Two arc magnets, each 130 degrees round and 28 mm long, are bonded inside a motor tube of 32 mm bore. This part sits in one of the two 50 degree gaps between them and pushes both against the tube while the adhesive sets, then stays there for the motor's life. The magnets' end faces are radial and run from 12.9 to 15.95 mm from the axis, and a rotor of 25 mm diameter turns inside. The yearly need is 2,000.

A hairpin of 1 mm stainless spring wire does this with one bend in one plane. Its legs lie in a plane 14 mm from the axis, where the gap is 2 x 14 x tan 25 = 13.1 mm wide; the fitted hairpin measures 12.95 mm across and touches both slanted faces. When free its legs stand 8 degrees wider, and that gives the push.

Each magnet is pushed at both ends. With a force F from each spring, the outward part is 2 x F x cos 25 = 1.8 F, so the magnet seats on the tube.

As drawn, the wire is 1 mm clear of the rotor and about 0.3 mm off the bore. The gap widens outward, and only a friction coefficient above tan 25 = 0.47 would hold the wire there; on wet adhesive it slides out until it rests on the tube, which takes it further from the rotor. The legs are 18 mm long and the whole spring 24.5 mm, so it ends within the magnets' length.

CAD program (FreeCAD, mm):

```python
"""Magnet spring. A wire hairpin that spreads the magnets against the housing.

Drawn as fitted, not free. The legs lie in the plane x = 0; the motor's axis is parallel to z, at x = -14.
"""

from math import cos, radians, tan
import FreeCAD as App
import Part
from FreeCAD import Vector

MAGNET_ARC = 130
CLIP_WIRE, CLIP_LEG, CLIP_X = 1, 18, 14
HALF_GAP = radians(90 - MAGNET_ARC / 2)
CLIP_R = CLIP_X * tan(HALF_GAP) - CLIP_WIRE / 2 / cos(HALF_GAP)

leg_a = Part.makeCylinder(CLIP_WIRE / 2, CLIP_LEG, Vector(0, -CLIP_R, 0))
leg_b = Part.makeCylinder(CLIP_WIRE / 2, CLIP_LEG, Vector(0, CLIP_R, 0))

section = Part.Face(Part.Wire(Part.makeCircle(CLIP_WIRE / 2, Vector(0, -CLIP_R, CLIP_LEG))))
bend = section.revolve(Vector(0, 0, CLIP_LEG), Vector(-1, 0, 0), 180)

result = leg_a.multiFuse([bend, leg_b]).removeSplitter()
Part.show(result)
```
